This door closes the bait hopper under a quadcopter and drops the bait in flight. Origin: hinge axis at mid-length; x to the free edge, z up, door shut.

- Hinge: 2 mm wire. Hopper lugs, 5 mm round, hold it at y ±30 (6 wide) and beyond ±98.5.
- Mouth: x 4.3 to 48.5, y ±100.5; rim face z 2.7.
- Latch: two toes from x 50.8, tops z 0.3, spanning y -57.6 to -53.6 and 58.4 to 62.4. Each has a 1.6 mm ramp at 45° on its lower edge toward -y. They yield toward +y; the door must push them aside when shut by hand.
- A hook housing reaches x 49.1 within y ±4.2.
- Spring: coil 21 long, 3.6 across, at mid-length; its 12 mm leg, at y -10.4, rises 25° and pushes with 23 N mm.
- Opens 190°, stopping on the rim's outer edge (x -2.7). The ground is at z -8.3.
- Load: 15 N of bait and sinkers, spread.
- 5,000 yearly.

Pellets must not leak, yet a gasket would add force and cost. A border 2.7 mm high runs round the panel and stands within 0.5 mm of the rim instead, while the door is empty. Under 15 N the free edge, a beam of about 25 mm⁴ in ABS of 2200 MPa with 7.5 N spread along it, bows some 0.5 mm more midway between the toes, so the gap there nears 1 mm. The notch that lets the spring's leg through the border is 1.2 mm wide. Pellets of 2 mm and more stay in; crumbs and the finest pellets can leak. The panel is ABS, 1.4 mm thick and 204 mm long, stiffened by a star of 1 mm ribs in each half and a cross rib between them.

Two lugs pass the free edge by 2.5 mm and rest on the toes, lapping them by 2.1 mm. With about half the load and the spring's push on this edge, (15 x 26.4 + 23) / 51.6 = 8.1 N, each carries about 4 N. A 1.3 mm ramp on each lug meets the toe's own of 1.6 mm and pushes the toe aside as the door closes; together they are longer than the lap. Round the hook housing the edge steps back to x 48.8, which leaves 0.3 mm.

The four hinge knuckles are saddles, open upward and downward in turn, so the two mould halves form them without a slide. An apron under the wire closes the gap there, save at the coil and the hopper's lugs, and also meets the rim as the stop at 190°. A small wedge takes the spring's leg.

CAD program (build123d, mm):

```python
"""Door. About its hinge, lying shut."""

from math import atan2, degrees
from build123d import *

DRAFT = 1
FINE_DRAFT = 0.75
WALL = 1.6
RIB = 1.2
PLAY = 0.2
MOUTH_Z = 11
RIM = (-38.5, 35.5, -103.5, 103.5)
HINGE_X = -35.8
HINGE_Z = 8.3
WIRE_D = 2
KNUCKLE_D = 5
CRADLES_Y = (-30, 30)
CRADLE_L = 6
FINGER_L, DOOR_KNUCKLES = 4, (-92.2, -39.3, 39.3, 92.2)
DOOR_START, DOOR_W, DOOR_L, DOOR_T = 3, 50, 204, 1.4
BORDER_H, DOOR_RIB, DOOR_RIB_H = MOUTH_Z - HINGE_Z, 1, 1.4
DOOR_OPEN, DOOR_MOST = 98, 190  # its spring swings it on until it lies flat beside the hopper, clear of the ground
COIL_WIRE = 0.6
COIL_R = 1.5
COIL_TURNS = 32
COIL_PITCH = 0.65
DOOR_LEG = 12
DOOR_LEG_RISE = 25
COIL_WRAP = 360 * COIL_TURNS + 90 + DOOR_LEG_RISE - DOOR_OPEN
COIL_L = COIL_PITCH * COIL_WRAP / 360
CATCHES_Y = (-58, 58)
CATCH_W = 5
CATCH_OUT = 2.5
CATCH_Z = 9
CATCH_RAMP = 1.3
JAW_T = 4
CHEEK_Y = JAW_T / 2 + PLAY
CHEEK_T = 2
DOOR_RELIEF = 1.2  # the door's edge steps back round the case's nose


def rectangle(x0, x1, y0, y1, r=0):
    return [(x0, y0, r), (x1, y0, r), (x1, y1, r), (x0, y1, r)]


def outline(corners, z=0, inset=0):
    """A plan through corners (x, y, radius) at height z, drawn in by inset."""
    area = sum(a[0] * b[1] - b[0] * a[1] for a, b in zip(corners, corners[1:] + corners[:1]))
    with BuildSketch() as plan:
        Polygon(*[c[:2] for c in corners[::1 if area > 0 else -1]], align=None)
        for x, y, r in corners:
            if r:
                fillet(plan.vertices().sort_by_distance((x, y, 0))[0], r)
        if inset:
            offset(amount=-inset, kind=Kind.INTERSECTION)
    return Pos(0, 0, z) * plan.sketch


def block(x0, x1, y0, y1, root, tip, draft=FINE_DRAFT, mode=Mode.ADD):
    """A rib, pad or pocket that narrows from the height root to the height tip."""
    extrude(outline(rectangle(x0, x1, y0, y1), root), amount=tip - root, taper=draft, mode=mode)


def rod_y(x, z, d, y0, y1, mode=Mode.ADD):
    with Locations(Location((x, (y0 + y1) / 2, z), (90, 0, 0))):
        Cylinder(d / 2, abs(y1 - y0), mode=mode)


def across_y(points, y0, y1, mode=Mode.ADD):
    """A section (x, z) carried from y0 to y1."""
    with BuildSketch(Plane.XZ.offset(-y1)) as section:
        Polygon(*points, align=None)
    extrude(section.sketch, amount=y1 - y0, dir=(0, -1, 0), mode=mode)


def across_x(points, x0, x1, mode=Mode.ADD):
    """A section (y, z) carried from x0 to x1."""
    with BuildSketch(Plane.YZ.offset(x0)) as section:
        Polygon(*points, align=None)
    extrude(section.sketch, amount=x1 - x0, dir=(1, 0, 0), mode=mode)


def wire_slot(x, z, y0, y1, way):
    """A saddle for the hinge wire, open upward (way 1) or downward."""
    half = (WIRE_D + PLAY) / 2
    rod_y(x, z, 2 * half, y0, y1, Mode.SUBTRACT)
    block(x - half, x + half, y0, y1, z, z + way * KNUCKLE_D, 0, Mode.SUBTRACT)


def door_leg(along, under=0):
    """A point (x, z) on the spring's moving leg, or under it, about the hinge with the door shut."""
    point = Vector(along, -COIL_R - under).rotate(Axis.Z, DOOR_LEG_RISE)
    return point.X, point.Y


panel = rectangle(DOOR_START, DOOR_W, -DOOR_L / 2, DOOR_L / 2)
bay_w, bay_l = DOOR_W - DOOR_START - WALL, (DOOR_L - WALL) / 2
with BuildPart() as door:
    extrude(outline(panel), amount=-DOOR_T)
    extrude(outline(panel), amount=BORDER_H, taper=DRAFT)
    extrude(outline(panel, BORDER_H, WALL), amount=-BORDER_H, taper=DRAFT, mode=Mode.SUBTRACT)
    block(DOOR_START + 1, DOOR_W - 1, -WALL / 2, WALL / 2, 0, BORDER_H - 0.4, 0)  # cross rib
    with BuildSketch():  # a star of ribs in each bay
        with Locations(*[((DOOR_START + DOOR_W) / 2, s * bay_l / 2) for s in (1, -1)]):
            Rectangle(bay_w, DOOR_RIB)
            Rectangle(DOOR_RIB, bay_l)
            for s in (1, -1):
                Rectangle(Vector(bay_w, bay_l).length - 1, DOOR_RIB, rotation=s * degrees(atan2(bay_l, bay_w)))
    extrude(amount=DOOR_RIB_H)
    edge, half = DOOR_W - DOOR_RELIEF, CHEEK_Y + CHEEK_T + 2 * PLAY  # the border steps back round the hook
    block(edge - WALL, DOOR_W - 1, -half - WALL, half + WALL, 0, BORDER_H, DRAFT)
    block(edge, DOOR_W + 1, -half, half, BORDER_H, -DOOR_T, 0, Mode.SUBTRACT)
    stop = Vector(RIM[0] - HINGE_X, BORDER_H).rotate(Axis.Z, DOOR_MOST)  # meets the hopper's rim when the door is right open
    gaps = sorted([(y, CRADLE_L / 2 + 0.3) for y in CRADLES_Y] + [(0, COIL_L / 2 + 1)])
    ends = [DOOR_KNUCKLES[0] - 1.5 * FINGER_L, *[y + s * half for y, half in gaps for s in (-1, 1)], DOOR_KNUCKLES[-1] + 1.5 * FINGER_L]
    for y0, y1 in zip(ends[::2], ends[1::2]):  # an apron under the wire closes the hinge's gap
        across_y([(-1.2, -1.2), (-1.2, -2.2), (0.6, -2.45), (stop.X, stop.Y), (DOOR_START + 2, -DOOR_T), (DOOR_START + 1, -1.2)], y0, y1)
    for y in DOOR_KNUCKLES:
        with BuildSketch(Plane.XZ.offset(-y)):
            Circle(KNUCKLE_D / 2 - 0.1)
            Polygon((0, 0), (0, -DOOR_T), (DOOR_START + 1, -DOOR_T), (DOOR_START + 1, 2), (0, 2), align=None)
        extrude(amount=1.5 * FINGER_L, both=True)
        for k, way in ((-1, -1), (0, 1), (1, -1)):  # saddles over and under the wire in turn
            wire_slot(0, 0, y + (k - 0.5) * FINGER_L, y + (k + 0.5) * FINGER_L, way)
    y, (near, far) = -COIL_L / 2, (door_leg(along, COIL_WIRE / 2) for along in (1, DOOR_LEG + 1))  # the spring's leg bears on a wedge
    block(DOOR_START + 1, far[0] - 2.5, y - DOOR_RIB / 2, y + DOOR_RIB / 2, 0, far[1], 0)
    across_y([near, far, (near[0], far[1])], y - RIB / 2, y + RIB / 2, Mode.SUBTRACT)
    for y in CATCHES_Y:  # lugs with a ramp that pushes the bolt aside as the door is shut; their tips pass the door's edge
        low, high, side = CATCH_Z - HINGE_Z, BORDER_H - 0.1, CATCH_W / 2
        across_x([(y - side, low), (y + side, low), (y + side, high - CATCH_RAMP), (y + side - CATCH_RAMP, high), (y - side, high)], DOOR_W - 0.5, DOOR_W + CATCH_OUT)

result = door.part
```
